This is the back half of a posable toy arm, on the robot's right side. It closes the arm, carries the screw heads and shares the load at the shoulder.

Sizes are from the shoulder axis (front to back) at the seam with the front half.

- Post through the shoulder: 6.2 mm, with a rubber ring of 1.5 mm cord on it at the seam.
- Rear dome of the body: its flat rim, 11.3 mm in radius, stands 3.7 mm behind the seam.
- Front half: two 5 mm bosses stand 1.2 mm past the seam, 17.7 mm outward and 17.5 down, and 30.2 outward and 38.5 down. They take 2.3 x 8 mm screws with 4.4 mm heads.
- Also on the front half: a round spigot, radii 5.4 to 7 mm and 1.4 high, with small crush ribs; and a lip 1.3 mm high, 0.9 mm under the skin, from 19.5 mm below the axis down to the fingertips.
- Worst load: 67 N front to back at the palm, 40 mm outward and 57 down.
- 60,000 a year; falls from 0.75 m.

Screws should show only from behind, so this half holds their heads. Two tubes, 7.6 mm across, fit over the front half's bosses and locate them. The heads sit in 5 mm wells that open to the rear.

ABS is moulded to a wall of 1.6 mm at the sides and 2.0 to 2.2 mm across the flat back, with everything drawn along the shoulder axis; no slide is needed. The half ring is 3.5 mm thick and clears the dome by 0.2 mm. A groove 1.65 mm deep takes the spigot with 0.12 mm of play on each side, which the crush ribs fill. The two halves then bend as one 16 x 7 mm web: 67 N x 54 mm / 131 mm³ = 28 MPa, below the 42 or so at which ABS yields.

Four thin ribs carry this into the upper arm. A rebate behind a 0.8 mm skin receives the lip, so the seam stays flush.

CAD program (FreeCAD, mm):

```python
"""Right arm rear."""

import math
import FreeCAD as App
import Part
from FreeCAD import Vector

WALL = 1.6
DRAFT = 0.6  # degrees
SLOPE = math.tan(math.radians(DRAFT))
GAP = 0.2
CLEAR_D, WELL_D = 2.6, 5
BOSS_D, TUBE_D, SPIGOT = 5, 7.6, 1.2
LIP_H, LIP_SKIN = 1.3, 0.8  # a lip of each front shell lies in a rebate behind the rear shell's skin
BALL_R = 11.3
BAND = 7
POST_D, RING_BORE = 6.2, 6.7
O_RING = (6, 1.5)  # bore x cord, squeezed between post and ring so that the arm keeps its pose
RING_KEY, KEY_PLAY = (5.4, 7, 1.4), 0.25  # radii and height of the spigot that makes the ring's two halves bend as one
UPPER_ARM = [(16.2, 7.2, 3), (12.6, -3.6, 5), (8, -10, 3), (1.8, -14.4, 2.5), (10.2, -26.6, 5), (19, -32.4, 2), (31.4, -21.6, 2.5), (26.6, -4, 9)]
ELBOW = [(28, -18), (14.6, -29), (21.6, -37.4), (34.6, -25.6)]
FOREARM = [(35.6, -18.6, 3), (27.2, -27, 5), (17.6, -36.4, 2.5), (24.8, -51.2, 4), (33.8, -50.8, 4), (41.6, -45.4, 2.5), (39.6, -29, 7)]
HAND = [(38.4, -42, 1), (27.6, -44, 1), (28.4, -52.6, 2), (34.4, -59.4, 2), (38.6, -65.6, 1.5), (46.4, -67, 2.5), (48.2, -58.6, 4), (45, -50.6, 4)]
UPPER_H, ELBOW_H, FORE_H, HAND_H = 11.2, 8, 10, 8.2  # half thickness
PILLOW = [(0, 0), (0.35, 0.07), (0.65, 0.26), (0.87, 0.58), (1, 1)]  # share of the height, share of the edge's roll
ROLL, HAND_ROLL = 3.6, 2.2
MIDDLE_FINGER = [(39.6, -62.4, 1), (31.8, -75, 1.5), (35.8, -78.6, 2), (46.4, -67.2, 2), (46, -62.6, 1)]
OUTER_FINGER = [(40.4, -62, 1), (33.2, -73.2, 1.2), (36.6, -76.6, 1.5), (45.4, -66.8, 1.5), (45.2, -62.2, 1)]
HAND_HOLLOW = [(29.6, -42), (30.3, -51.8), (36.1, -58.2), (41.4, -66), (45.2, -63), (44.4, -55), (37.4, -45.6), (37, -42)]
FINGER_HOLLOW = [(41.6, -63), (35.4, -73.1), (36.8, -74.2), (43.6, -65.4)]
MIDDLE_H, FINGER_H = 2.4, 6.8
WEB_W, WEB_ANGLE = 16, -34
WEB_RIBS, WEB_RIB_T = [(-6.3, 23.8), (-2.9, 23.8), (2.2, 35), (6.4, 31)], 1.1  # place across the web and reach from the shoulder
ARM_LIPS = [(-80, -19.5)]  # from the fingertips up to the web's ribs
ARM_SCREWS = [(17.7, -17.5), (30.2, -38.5)]
SPARE = 1  # the solids run on this far past the seam, until the seam is cut flat


def outline(points, y=0, inset=0, rounding=1):
    """A wire on the front view through corners (x, z), anticlockwise. A corner is rounded over its third number."""
    corners = [Vector(p[0], y, p[1]) for p in points]
    ways = [(b - a).normalize() for a, b in zip(corners, corners[1:] + corners[:1])]
    inward = [Vector(-w.z, 0, w.x) for w in ways]
    corners = [c + (inward[k - 1] + inward[k]) * (inset / (1 + inward[k - 1].dot(inward[k]))) for k, c in enumerate(corners)]
    sides = [(b - a).Length for a, b in zip(corners, corners[1:] + corners[:1])]
    arcs = []
    for k, (p, c) in enumerate(zip(points, corners)):
        reach = min(p[2] if len(p) > 2 else rounding, 0.47 * sides[k - 1], 0.47 * sides[k])
        start, end = c - ways[k - 1] * reach, c + ways[k] * reach
        chord = (start + end) * 0.5
        half_turn = math.sqrt((1 + ways[k - 1].dot(ways[k])) / 2)  # its cosine
        arcs.append((start, chord + (c - chord) * (half_turn / (1 + half_turn)), end))
    edges = []
    for a, b in zip(arcs, arcs[1:] + arcs[:1]):
        edges += [Part.Arc(*a).toShape(), Part.LineSegment(a[2], b[0]).toShape()]
    return Part.Wire(edges)


def prism(points, inset, near, far, draft=0, rounding=1):
    """The outline drawn out along y from near to far; with draft it narrows on the way."""
    start = outline(points, near, inset, rounding)
    if not draft:
        return Part.Face(start).extrude(Vector(0, far - near, 0))
    end = outline(points, far, inset + abs(far - near) * math.tan(math.radians(draft)), rounding)
    return Part.makeLoft([start, end], True, True)


def turned(profile, at=Vector(0, 0, 0)):
    """A profile of (radius, height) points, closed along its axis and revolved. Its height runs to the rear."""
    points = [Vector(r, h, 0) for r, h in profile]
    points += [Vector(0, profile[-1][1], 0), Vector(0, profile[0][1], 0), points[0]]
    solid = Part.Face(Part.makePolygon(points)).revolve(Vector(0, 0, 0), Vector(0, 1, 0), 360)
    return solid.translated(at)


def past_seam(solid):
    """The solid with its face on the seam drawn out past the seam."""
    face = min(solid.Faces, key=lambda f: abs(f.CenterOfMass.y))
    return solid.fuse(face.extrude(Vector(0, -SPARE, 0)))


def pillow(points, height, inset, roll=ROLL):
    """A block of the arm: its outline rolls in toward a flat back."""
    roll -= 0.6 * inset
    wires = [outline(points, (height - 1.3 * inset) * up, inset + roll * over) for up, over in PILLOW]
    return Part.makeLoft(wires, True, False, False, 8)


def bevelled(points, height, edge):
    """A finger: drafted sides with a bevel round its back."""
    levels = [(0, 0), (height - edge, 0.03 * height), (height, 0.03 * height + edge)]
    return Part.makeLoft([outline(points, y, less) for y, less in levels], True, True)


def arm_form(inset=0):
    """The rear half of the left arm about its shoulder; with inset, the room in it."""
    solids = [
        pillow(UPPER_ARM, UPPER_H, inset),
        pillow(ELBOW, ELBOW_H, inset),
        pillow(FOREARM, FORE_H, inset),
    ]
    if inset:
        solids.append(prism(HAND_HOLLOW, inset - WALL, 0, HAND_H - inset - 0.6, draft=3))
        solids.append(prism(FINGER_HOLLOW, inset - WALL, 0, FINGER_H - inset - 0.4, draft=2, rounding=0.6))
    else:
        solids.append(pillow(HAND, HAND_H, 0, HAND_ROLL))
        solids.append(bevelled(MIDDLE_FINGER, MIDDLE_H, 0.5))
        solids.append(bevelled(OUTER_FINGER, FINGER_H, 0.9))
    solids = [past_seam(s) for s in solids]
    return solids[0].multiFuse(solids[1:])


def rebate(runs):
    """What the rear shell's wall leaves free for the lip."""
    depth = LIP_H + GAP
    blocks = [prism(points, LIP_SKIN, -SPARE, depth) for points in (UPPER_ARM, ELBOW, FOREARM)]
    blocks.append(prism(HAND_HOLLOW, LIP_SKIN - WALL, -SPARE, depth))
    blocks.append(prism(FINGER_HOLLOW, LIP_SKIN - WALL, -SPARE, depth, rounding=0.6))
    inside = blocks[0].multiFuse(blocks[1:]).removeSplitter()
    bands = [Part.makeBox(200, 10, high - low + 2 * GAP, Vector(-100, -5, low - GAP)) for low, high in runs]
    return inside.common(Part.makeCompound(bands))


def tube(at, length, d=TUBE_D):
    """The tube that carries a screw's head, and locates on the boss."""
    return turned([(d / 2, -SPIGOT), (d / 2 + SLOPE * (length + SPIGOT), length)], at)


def well(at, length, d=BOSS_D):
    """The tube's socket, clearance hole and well."""
    socket, clear, head = d / 2 + 0.1, CLEAR_D / 2, WELL_D / 2
    return turned([(socket + 0.2, -SPIGOT), (socket, 0.3 - SPIGOT), (socket, 0), (clear, 0), (clear, WALL), (head, WALL), (head + SLOPE * length, length)], at)


def along_web(across, width, start, end):
    """A strip that runs from the ring into the upper arm."""
    corners = [(start, across - width / 2), (end, across - width / 2), (end, across + width / 2), (start, across + width / 2)]
    turn = App.Rotation(Vector(0, 0, 1), WEB_ANGLE)
    turned_corners = [turn.multVec(Vector(x, y, 0)) for x, y in corners]
    return [(c.x, c.y) for c in turned_corners]


def ring_groove(play):
    """The groove in the ring's rear half for the spigot on its front half."""
    inner, outer, height = RING_KEY
    base, length = Vector(0, -SPARE, 0), SPARE + height + play
    disc = Part.makeCylinder(outer + play / 2, length, base, Vector(0, 1, 0))
    return disc.cut(Part.makeCylinder(inner - play / 2, length, base, Vector(0, 1, 0)))


def arm_rear():
    """The rear half of the left arm, with its share of the ring and of the O-ring's groove. The front half's lip and spigot key into it."""
    thick = BAND / 2
    groove = POST_D / 2 + 0.83 * O_RING[1]
    ring = turned([(BALL_R, 0), (BALL_R - 0.1, thick - 0.3), (BALL_R - 0.4, thick)])
    web = prism(along_web(0, WEB_W, 6, 19), 0, 0, thick, 1, 0.5)
    part = arm_form().fuse(past_seam(ring.fuse(web).removeSplitter()))

    ribs = [past_seam(prism(along_web(across, WEB_RIB_T, BALL_R, reach), -0.1, UPPER_H, 0, DRAFT, 0.2)) for across, reach in WEB_RIBS]
    room = arm_form(WALL)
    for rib in ribs:
        room = room.cut(rib)
    part = part.cut(room)

    part = part.cut(rebate(ARM_LIPS))
    part = part.cut(ring_groove(KEY_PLAY))
    bore = turned([(groove, 0), (groove, 0.6 * O_RING[1]), (RING_BORE / 2, 0.6 * O_RING[1]), (RING_BORE / 2, thick - 0.4), (RING_BORE / 2 + 0.4, thick)])
    part = part.cut(past_seam(bore))

    for (x, z), height in zip(ARM_SCREWS, (UPPER_H, FORE_H)):
        at = Vector(x, SPIGOT, z)
        part = part.fuse(past_seam(tube(at, height - SPIGOT - WALL)))
        part = part.cut(past_seam(well(at, height)))

    # the flat seam
    return part.cut(Part.makeBox(200, 10, 200, Vector(-100, -10, -120)))


result = arm_rear().mirror(Vector(0, 0, 0), Vector(1, 0, 0))
Part.show(result)
```
